Two arms of a toy quadcopter swing on upright pivots and must click into place, open and folded. One part shall hold both, each with about 20 N mm.

In mm, with x tailward, y from the centreline and z up from the floor: the pivots are at (−22, ±16.3). Each arm has a barrel of radius 4 between z 24.6 and 30.4, with two upright notches of radius 1.1, 0.45 deep. When the arm is open, one notch faces inward and forward, at 237° from the x axis on the +y side and mirrored on the other. Folded, the second notch comes to within 5° of the same place, and the arm's stop ends the swing there.

Two bosses at (−15.9, ±6.4), tops at z 26.7, take 1.4 × 6 tapping screws. A circuit board begins at x −13.5. The arms are already standing when your part is lowered in from above. 100,000 a year.

Both barrels lie close to the two screws, so one flat moulding with a finger on each side can do the work. Acetal is the choice for a plastic that bends often and slides on the barrel without grease.

Each finger is 10.5 mm long and 3 mm high. It tapers from 2.0 mm at the screw to 1.1 mm at the nose, which spreads the bending along it. The nose has a radius of 1.0 mm, a little less than the notch, so it seats on the bottom. It is moulded 0.5 mm too far inward, so it still presses when seated and the arm doesn't rattle. Riding over the barrel bends it 0.95 mm in all. The 20 N mm is an estimate to be tested, also after the preload has relaxed.

A yoke 2.8 mm wide joins the two sides. The noses are bevelled underneath, to spread over the standing barrels as the spring comes down. The bevel reaches 1.2 mm back from the tip, to 4.25 mm from the pivot, so the flat underside passes 0.25 mm outside the barrel. If it ended at 3.75 mm, 0.25 mm of flat underside would land on top of the barrel, and even over an open notch the nose's corners would catch by about 0.1 mm. The bevel rises 1.6 mm at the tip, which leaves 1.4 mm of the nose at full depth. All other walls are upright, and the mould needs no slide.

The part in FreeCAD (millimetres):

```python
"""Front detent spring."""

import math
import FreeCAD as App
import Part
from FreeCAD import Vector

BODY_CLEAR = 1.65
BARREL_R = 4
HINGES = {"front": ((-22, 16.3), 31.6, 112, 112), "rear": ((18, 17.3), 12.3, 63, 117)}
DETENT_ANGLE, NOTCH_R, NOTCH_DEPTH, DETENT_PRELOAD = 125, 1.1, 0.45, 0.5
FINGER_T, FINGER_H, FINGER_Z, FINGER_GAP = (1.1, 2), 3, {"front": -3.4, "rear": -4.7}, 0.4
FINGER_EYE, FINGER_KNEE, FINGER_EYE_D, YOKE_W = (5, 10.5), (8.2, 10.5), 3.4, 2.8


def toward(length, degrees, start=(0, 0)):
    return (start[0] + length * math.cos(math.radians(degrees)), start[1] + length * math.sin(math.radians(degrees)))


def prism(points, direction):
    return Part.Face(Part.makePolygon(points + points[:1])).extrude(direction)


def slot(a, b, width, height):
    """An upright slot with its round ends centred on a and b."""
    along = (b - a).normalize() * (width / 2)
    across = Vector(-along.y, along.x, 0)
    edges = [
        Part.LineSegment(a - across, b - across).toShape(),
        Part.Arc(b - across, b + along, b + across).toShape(),
        Part.LineSegment(b + across, a + across).toShape(),
        Part.Arc(a + across, a - along, a - across).toShape(),
    ]
    return Part.Face(Part.Wire(edges)).extrude(Vector(0, 0, height))


def mirrored(part):
    return part.mirror(Vector(0, 0, 0), Vector(0, 1, 0))


def pair(part):
    return [part, mirrored(part)]


def on_finger(hinge, u, v):
    """A place in plan at the right-hand detent finger: u from the pivot toward its nose, v along the finger."""
    pivot, _, direction, _ = HINGES[hinge]
    angle = direction + DETENT_ANGLE
    return toward(v, angle + 90, toward(u, angle, pivot))


def finger_z(hinge, face):
    return HINGES[hinge][1] + FINGER_Z[hinge] + face * FINGER_H / 2


hinge = "front"
entry = -1


def at(u, v, z=finger_z(hinge, -1)):
    return Vector(*on_finger(hinge, u, v), z)


nose_r, face, length = NOTCH_R - 0.1, BARREL_R + FINGER_GAP, FINGER_EYE[1]
tip = BARREL_R - NOTCH_DEPTH - DETENT_PRELOAD
eye, knee = at(*FINGER_EYE), at(*FINGER_KNEE)
up = Vector(0, 0, FINGER_H)

entry_z = finger_z(hinge, entry)
start = -2 * nose_r
bevel = prism(
    [at(tip - 0.1, start, entry_z), at(tip + 1.2, start, entry_z), at(tip - 0.1, start, entry_z - entry * 1.73)],
    (at(0, 1) - at(0, 0)) * (4 * nose_r),
)  # reaches past the barrel's edge

finger = prism([at(face, 0), at(face + FINGER_T[0], 0), at(face + FINGER_T[1], length), at(face, length)], up)
finger = finger.multiFuse([
    slot(at(tip + nose_r, 0), at(face + 0.3, 0), 2 * nose_r, FINGER_H),
    slot(eye, knee, YOKE_W, FINGER_H),
    Part.makeCylinder(FINGER_EYE_D / 2, FINGER_H, eye),
])
hole = Part.makeCylinder(BODY_CLEAR / 2 - 0.03, FINGER_H + 2, eye - Vector(0, 0, 1))

yoke = slot(knee, Vector(knee.x, -knee.y, knee.z), YOKE_W, FINGER_H)
spring = yoke.multiFuse(pair(finger)).removeSplitter()
spring = spring.cut(pair(hole) + pair(bevel)).removeSplitter()

result = spring
Part.show(result)
```
